Where a track drive's mounting plate is welded to the end plate of its side frame, the chain's pull tries to bend the joint shut. This brace lies level in that right-angled corner, 108 to 123 mm below the drive's axis. Taking the corner as datum, the axis is 255 mm to the rear, and the end plate reaches 165 mm outboard. Sprocket teeth with a tip radius of 215 mm turn in a band 30 mm wide, centred 65 mm outboard, and must pass freely with mud on them. The pull is up to 64 kN in the middle of that band, and a second brace higher up shares its moment of 4.8 kN m. Both plates are 20 mm thick. We need 600 a year.

The sprocket decides this outline. At this level its teeth come within 69 mm of the end plate, so a straight edge between the two leg ends would cross them.

I take long legs, 165 mm on the drive plate and 125 mm on the end plate, and hollow the edge between them. An 80 mm radius in the hollow keeps about 20 mm from the teeth and avoids a sharp inner corner, where stress would gather.

The piece is cut by laser from 15 mm S355 and needs no other work. Its tips are 8 mm blunt, so the weld can run round them without burning a point away. The inner corner is cut off by 8 mm to clear the weld between the two plates.

The part in FreeCAD (millimetres):

```python
"""Lower drive gusset. X runs along the drive plate, Y outboard along the end plate; its hollow edge passes the sprocket's teeth."""

import FreeCAD as App
import Part
from FreeCAD import Vector

WALL = 8
ROOT_T = 15
LOWER_GUSSET = (165, 125)
LOWER_GUSSET_THROAT = (40, 32)
LOWER_GUSSET_R = 80


def gusset_outline(along, across, *throat):
    """Two legs with blunt tips, and a corner that clears the weld between them."""
    nose = WALL
    return [(nose, 0), (along, 0), (along, nose), *throat, (nose, across), (0, across), (0, nose)]


points = [Vector(x, y, 0) for x, y in gusset_outline(*LOWER_GUSSET, LOWER_GUSSET_THROAT)]
outline = Part.makePolygon(points + points[:1])
gusset = Part.Face(outline).extrude(Vector(0, 0, ROOT_T))

throat_middle = Vector(*LOWER_GUSSET_THROAT, ROOT_T / 2)
throat_edges = [e for e in gusset.Edges if e.CenterOfMass.distanceToPoint(throat_middle) < 0.01]
gusset = gusset.makeFillet(LOWER_GUSSET_R, throat_edges)

result = gusset
Part.show(result)
```
